Coolant jets and stray tools hit the terminal box of a spindle motor, which needs a lid that a fitter can take off; 1,000 a year. The box is 171 mm square at its rim, with 11 mm corner radii, and the lid rests on four round stops, 9 mm across, centred 74 mm from both middle lines, each with an M5 thread 12.5 mm deep. A foam gasket about 7 mm wide fills the 1.6 mm gap round the rim and pushes back, and the lid may rise 40 mm above the stops.

The screws stand 148 mm apart, and between them the gasket tries to bow the lid. A flat plate would have to be thick, so I make the lid a shallow tray. Its crown rises to 11 mm, is hollowed 7 mm from below, and leaves a 4 mm top. The rim is 3.5 mm thick and matches the box's 171 mm square.

Round lugs at the corners, 17 mm across and 15 mm high, take the M5 screws. Counterbores 6 mm deep sink the 5 mm heads out of the way of knocks. Below, the lugs run down to the joint face, so the screws press straight onto the stops and the lid isn't bent.

A356 in a gravity die gives the hollow, lugs and draft in one casting. The joint face is then machined flat, and the holes are drilled.

The part in build123d (millimetres):

```python
"""Box lid."""

from build123d import *

CLEARANCE = {3: 3.4, 4: 4.5, 5: 5.5, 6: 6.6, 10: 11}
DIE_STOCK, DIE_DRAFT = 1.5, 2  # gravity die castings
BOX_TOP = 165
BOX_TOP_R = 9
BOX_RIM = 171
BOX_RIM_R = 11
BOX_WALL = 4.5
BOX_FILLET = 2
LID_SCREW_AT = 74
LID_RIM_T, LID_CROWN, LID_H, LID_LUG_D, LID_LUG_H, LID_SCREW_Z, LID_WALL = 3.5, 162, 11, 17, 15, 9, 4
LID_COUNTERBORE = 10


def square_of(half):
    return [(half, half), (-half, half), (-half, -half), (half, -half)]


def outline(corners, plane=Plane.XY):
    """A sketch through corners (x, y), or (x, y, radius) where they are rounded."""
    anticlockwise = sum(a[0] * b[1] - b[0] * a[1] for a, b in zip(corners, corners[1:] + corners[:1])) > 0
    with BuildSketch(plane) as sketch:
        Polygon(*[c[:2] for c in corners[:: 1 if anticlockwise else -1]], align=None)
        for x, y, radius in (c for c in corners if len(c) == 3):
            fillet(sketch.vertices().sort_by_distance((x, y, 0))[0], radius)
    return sketch.sketch


def section(corners):
    """Half a round piece, as (radius, z)."""
    return outline(corners, Plane.XZ)


def stacked(levels):
    """A body through rounded rectangles: (z, length, width, corner radius)."""
    with BuildPart() as body:
        for z, length, width, radius in levels:
            with BuildSketch(Plane.XY.offset(z)):
                RectangleRounded(length, width, radius)
        loft(ruled=True)
    return body.part


def lid_casting():
    """Parted at its joint face."""
    with BuildPart() as room:
        inside = BOX_TOP - 2 * BOX_WALL
        add(stacked([(-DIE_STOCK, inside, inside, 6), (LID_H - LID_WALL, inside - 2, inside - 2, 6)]))
        fillet(room.edges().group_by(Axis.Z)[-1], BOX_FILLET)
        with BuildSketch(Plane.XY.offset(LID_H)):
            with Locations(*square_of(LID_SCREW_AT)):
                Circle(LID_LUG_D / 2 + 0.5)
        extrude(amount=-LID_H - DIE_STOCK, taper=3, mode=Mode.SUBTRACT)
    with BuildPart() as crown:
        extrude(outline([(*c, BOX_TOP_R) for c in square_of(LID_CROWN / 2 + 0.5)], Plane.XY.offset(LID_RIM_T)), LID_H - LID_RIM_T, taper=5)
        fillet(crown.edges().group_by(Axis.Z)[-1], 2)
    with BuildPart() as casting:
        extrude(outline([(*c, BOX_RIM_R) for c in square_of(BOX_RIM / 2)], Plane.XY.offset(-DIE_STOCK)), LID_RIM_T + DIE_STOCK, taper=DIE_DRAFT)
        add(crown.part)
        lug = section([(0, LID_RIM_T), (LID_LUG_D / 2 + 0.5, LID_RIM_T), (LID_LUG_D / 2 - 0.3, LID_LUG_H, 1.5), (0, LID_LUG_H)])
        with Locations(*square_of(LID_SCREW_AT)):
            add(Solid.revolve(lug.face(), 360, Axis.Z))
        add(room.part, mode=Mode.SUBTRACT)
    return casting.part


with BuildPart() as lid:
    add(lid_casting())
    split(bisect_by=Plane.XY, keep=Keep.TOP)
    with Locations(*[(x, y, LID_LUG_H) for x, y in square_of(LID_SCREW_AT)]):
        CounterBoreHole(CLEARANCE[5] / 2, LID_COUNTERBORE / 2, LID_LUG_H - LID_SCREW_Z, LID_LUG_H)

result = lid.part
```
